A depth camera must look ahead over a robot's chest from a housing that stands on the chest's roof. The datum is the middle of the 12 mm lead hole in that roof, which also has two 4.6 mm screw holes 15 mm to either side; the camera, 90 mm wide, 19 mm high and 26 mm deep with round ends, has its middle 103 mm above the roof and its face 21 mm ahead of the hole, with two M3 threads in its back, 22.5 mm either side of the middle, and a USB socket in its underside, straight above the hole. It weighs 70 g, and braking at 1.5 m/s² loads it with only 0.1 N, so knocks and steadiness count more; one goes on each of 50 robots a year.

Load is negligible, so looks, lead routing and a steady view decide. Head and mast are printed as one piece in PA12 powder, which leaves no joint between them to work loose.

The mast is 46 × 29 mm. A 14.5 mm bore runs up it and opens into the camera's pocket, so the lead stays hidden. The camera slides in from the front with only 0.3 mm under it, so the lead can be plugged in only afterwards, up the bore, and a USB-C plug, which may be 12.35 × 6.5 mm and so 14 mm across its corners, would not pass 12 mm. The roof's lead hole is 12 mm and would stop it too, so the roof's designer is asked to open that hole to 14.5 mm, which leaves over 5 mm to the screw holes beside it. The socket is 93.5 mm above the roof, out of a finger's reach, and the lead is too limp to push with; a slit tube round the lead, with two tongues that hold the plug by its flat sides, must turn it into line and push it home. The model below holds neither the roof nor this tube. Beside the bore, two 3.2 mm holes, 13 mm deep, take screws from under the roof.

The head is 148 × 41 × 42 mm with rounded edges. Its pocket is 26 mm deep and leaves 0.3 mm round the camera, whose face ends flush. Two wells from the back, 12 mm deep, leave 4 mm of wall under the M3 heads. Each end of the head also has a blind 17 mm hole.

The model, in FreeCAD:

```python
"""Camera head, in the robot's frame: z is up, ahead is -y, and the middle of the roof's lead hole lies at (0, -154, 1334)."""

import FreeCAD as App
import Part
from FreeCAD import Vector

CLEARANCE = {2.5: 2.9, 3: 3.4, 4: 4.5, 5: 5.5, 6: 6.6, 8: 9, 10: 11}
COUNTERBORE = {2.5: 5.2, 3: 6.2, 4: 7.6, 5: 9.2, 6: 10.8, 8: 14, 10: 17}
TAPPING_HEAD = {2.9: (5.6, 2.4, 2.2, 3.3), 4.2: (8, 3.1, 3.2, 4.6)}  # diameter, height, pilot hole, clearance hole
CHEST_SIDE = ((-291, 1150), (-100, 1146), (-100, 1334), (-257, 1334), (-291, 1212))  # y, z
CAMERA_Z, CAMERA_Y, CAMERA, HEAD, MAST = 1437, -175, (90, 19, 26), (148, 41, 42), (46, 30)
X, Y, Z = Vector(1, 0, 0), Vector(0, 1, 0), Vector(0, 0, 1)


def holes(shape, places, d, depth):
    """Each place is a point on a face and the direction out of the face."""
    return shape.cut([Part.makeCylinder(d / 2, depth, point, out * -1) for point, out in places])


def counterbored(shape, places, d, depth, sink):
    shape = holes(shape, places, CLEARANCE[d], depth)
    return holes(shape, places, COUNTERBORE[d], sink)


def on(points, z, out=Z):
    return [(Vector(x, y, z), out) for x, y in points]


def pairs(points):
    return [(s * x, y) for x, y in points for s in (1, -1)]


def mast_screws(z):
    return on(pairs([(15, CAMERA_Y + HEAD[2] / 2)]), z, Z * -1)


def camera_screws(y):
    return [(Vector(s * 22.5, y, CAMERA_Z), Y) for s in (1, -1)]


def slot(length, height, depth):
    """The camera's pocket, from the front of the head toward +y."""
    r = height / 2
    a = length / 2 - r
    low, mid, top = CAMERA_Z - r, CAMERA_Z, CAMERA_Z + r
    edges = [
        Part.LineSegment(Vector(-a, CAMERA_Y, low), Vector(a, CAMERA_Y, low)),
        Part.Arc(Vector(a, CAMERA_Y, low), Vector(a + r, CAMERA_Y, mid), Vector(a, CAMERA_Y, top)),
        Part.LineSegment(Vector(a, CAMERA_Y, top), Vector(-a, CAMERA_Y, top)),
        Part.Arc(Vector(-a, CAMERA_Y, top), Vector(-a - r, CAMERA_Y, mid), Vector(-a, CAMERA_Y, low)),
    ]
    return Part.Face(Part.Wire([e.toShape() for e in edges])).extrude(Y * depth)


(w, high, deep), foot = HEAD, CHEST_SIDE[2][1]
middle = CAMERA_Y + deep / 2

head = Part.makeBox(w, deep, high, Vector(-w / 2, CAMERA_Y, CAMERA_Z - high / 2))
head = head.makeFillet(16, [e for e in head.Edges if e.BoundBox.YLength > 1])
head = head.makeFillet(6, [e for e in head.Edges if e.BoundBox.YLength < 1])

mast = Part.makeBox(MAST[0], MAST[1] - 1, CAMERA_Z - foot, Vector(-MAST[0] / 2, middle - (MAST[1] - 1) / 2, foot))
mast = mast.makeFillet(9, [e for e in mast.Edges if e.BoundBox.ZLength > 1])
head = head.fuse(mast).removeSplitter()

head = head.cut(slot(CAMERA[0] + 0.6, CAMERA[1] + 0.6, CAMERA[2]))
head = holes(head, on([(0, middle)], CAMERA_Z), 14.5, CAMERA_Z - foot)  # passes a USB-C plug, 14 across its corners
head = holes(head, [(Vector(s * w / 2, middle, CAMERA_Z), X * s) for s in (1, -1)], 17, 20)
head = holes(head, mast_screws(foot), TAPPING_HEAD[4.2][2], 13)
head = counterbored(head, camera_screws(CAMERA_Y + deep), 3, deep, deep - CAMERA[2] - 4)

result = head.removeSplitter()
Part.show(result)
```
